A robot gripper's motor hangs between two plates and needs a shell against dust and splashes. The plates are held apart by their own posts, so the shell carries nothing but the squeeze of its seals.

Set the origin on the gripper's axis, at the floor of a pocket in the rear plate. That pocket is 50.4 × 80.4 mm with R4 corners and 3 mm deep; the long side runs along y. The front plate is flat and lies at z 63. Self-adhesive foam, 2 mm thick, seals both ends and should be squeezed to 1.35 mm. The motor is 36 mm across. The posts are 7 mm thick, at x ±14, y ±45. Four M6 screw heads, 10 mm across, stand 3 mm above the pocket's floor at x ±17.7, y ±17.7.

The motor's lead enters from the −x side at z 40, y −20. Its plug measures 5 × 4 mm, and its grommet wants an 8 mm hole in a 2 mm wall. 1,000 a year, in a hot, dusty shop.

The outline is the same at every height and both ends are open, so a length of rectangular tube does the job without a mould or a weld. I saw it from extruded 6063-T6, 50 × 80 mm with 2 mm walls and R4 corners. The wall suits the grommet and gives the foam a 2 mm land to stick to.

The length is 63 − 2 × 1.35 = 60.3 mm. Each foam strip gives 0.65 mm, which also takes up the scatter of a sawn cut, so the ends need no milling. The tube stands in the rear plate's pocket with 0.2 mm of play on each side, which locates it without screws. By ordinary tolerance an extruded 80 mm side may come out 0.4 mm or more too wide and jam there, so the tube must be ordered to ±0.2 mm on both outer widths; that leaves 0.1 mm a side for the paint. It clears the posts by 1.5 mm, the motor by 5 mm and the screw heads by 0.3 mm.

The only other work is the 8 mm hole for the grommet, which the plug passes as well. Paint covers the outside.

CAD program (build123d, mm):

```python
"""Gripper case. Here z starts 120 mm behind the brief's origin: the pocket's floor lies at z 120, the front plate at z 183."""

import math
from dataclasses import dataclass
from build123d import *

PITCH = {2: 0.4, 2.5: 0.45, 3: 0.5, 4: 0.7, 5: 0.8, 6: 1, 8: 1, 10: 1, 20: 1.5}  # M8, M10 and M20 are the fine threads of panel parts
PLUG_H = 5
PLUGS = {  # width, height, kind; the gripper motor's is "Lead"
    "Bus": (10, PLUG_H, "2 power poles 30 A"), "Data": (8, PLUG_H, "6 poles 2 A, coding B, for data and stop lines"), "Motor": (11, PLUG_H, "3 poles 30 A and 2 sensor poles"),
    "Signal": (8, PLUG_H, "6 poles 2 A"), "Lead": (5, 4, "4 poles 3 A"), "Camera": (7, 4, "shielded USB, 4 poles 1 A")}


def sin(degrees):
    return math.sin(math.radians(degrees))


def cos(degrees):
    return math.cos(math.radians(degrees))


TOOL_FACE = 113
PLATE_T = 10
POST_L = 60
CASE_W, CASE_L, CASE_WALL, CASE_R, CASE_SINK, GLAND_Z = 50, 80, 2, 4, 3, 160
FOAM_GAP = 1.35
DECK = TOOL_FACE + PLATE_T + POST_L  # the front plate's rear face
MOTOR_R = 18
GLAND_Y = -MOTOR_R - PLUGS["Lead"][1] / 2


@dataclass
class Holes:
    """Like holes at spots on a face, running against its normal."""
    name: str
    face: Plane
    spots: list
    d: float  # of the hole, or of its thread
    depth: float
    tap: float = 0  # depth of the thread
    ream: bool = False
    flat: bool = False  # a counterbore
    sink: float = 0  # diameter of a countersink
    through: bool = False


def level(z, up=1):
    """A face square to Z that looks up or down."""
    return Plane((0, 0, z), x_dir=(1, 0, 0), z_dir=(0, 0, up))


def radial(r, angle, z):
    """A face that looks outward from the Z axis."""
    return Plane((r * cos(angle), r * sin(angle), z), x_dir=(0, 0, 1), z_dir=(cos(angle), sin(angle), 0))


def chamfered(corners):
    """An outline whose corners (x, y, c) are broken by c."""
    out = []
    for k, (x, y, *c) in enumerate(corners):
        for other in (corners[k - 1], corners[(k + 1) % len(corners)]) if c else ():
            reach = math.hypot(other[0] - x, other[1] - y)
            out.append((x + (other[0] - x) * c[0] / reach, y + (other[1] - y) * c[0] / reach))
        out += [] if c else [(x, y)]
    return out


def turned(outline, mode=Mode.ADD, on=Plane.XY):
    """Revolves an outline of (radius, height) about the normal of a face."""
    with BuildSketch(Plane(on.origin, x_dir=on.x_dir, z_dir=-on.y_dir)) as section:
        Polygon(*chamfered(outline), align=None)
    revolve(section.sketch, Axis(on.origin, on.z_dir), mode=mode)


def rounds(r, z0, z1, spots=((0, 0),), mode=Mode.ADD, on=Plane.XY, bore=0, taper=0):
    """Extrudes circles, or rings, from z0 to z1."""
    with BuildSketch(on.offset(z0)) as circles:
        with Locations(*spots):
            Circle(r)
            if bore:
                Circle(bore, mode=Mode.SUBTRACT)
    extrude(circles.sketch, z1 - z0, taper=taper, mode=mode)


def drill(patterns):
    for h in patterns:
        r = (h.d - PITCH[h.d]) / 2 if h.tap and not h.through else h.d / 2
        rounds(r, 0, -h.depth, h.spots, Mode.SUBTRACT, h.face)
        if h.tap and not h.through:
            rounds(h.d / 2, 0, -h.tap, h.spots, Mode.SUBTRACT, h.face)
        for spot in h.spots if h.sink else ():
            turned([(0, 0), (h.sink / 2, 0), (0, -h.sink / 2)], Mode.SUBTRACT, Plane(h.face.location * Pos(*spot)))


CASE_Z = TOOL_FACE + PLATE_T - CASE_SINK
GLAND_HOLE = Holes("grommet hole", radial(CASE_W / 2, 180, GLAND_Z), [(0, GLAND_Y)], 8, CASE_WALL, through=True)


def case_plan():
    with BuildSketch() as plan:
        RectangleRounded(CASE_W, CASE_L, CASE_R)
        RectangleRounded(CASE_W - 2 * CASE_WALL, CASE_L - 2 * CASE_WALL, CASE_R - CASE_WALL, mode=Mode.SUBTRACT)
    return plan.sketch


with BuildPart() as case:
    extrude(level(CASE_Z + FOAM_GAP) * case_plan(), DECK - CASE_Z - 2 * FOAM_GAP)
    drill([GLAND_HOLE])

result = case.part
```
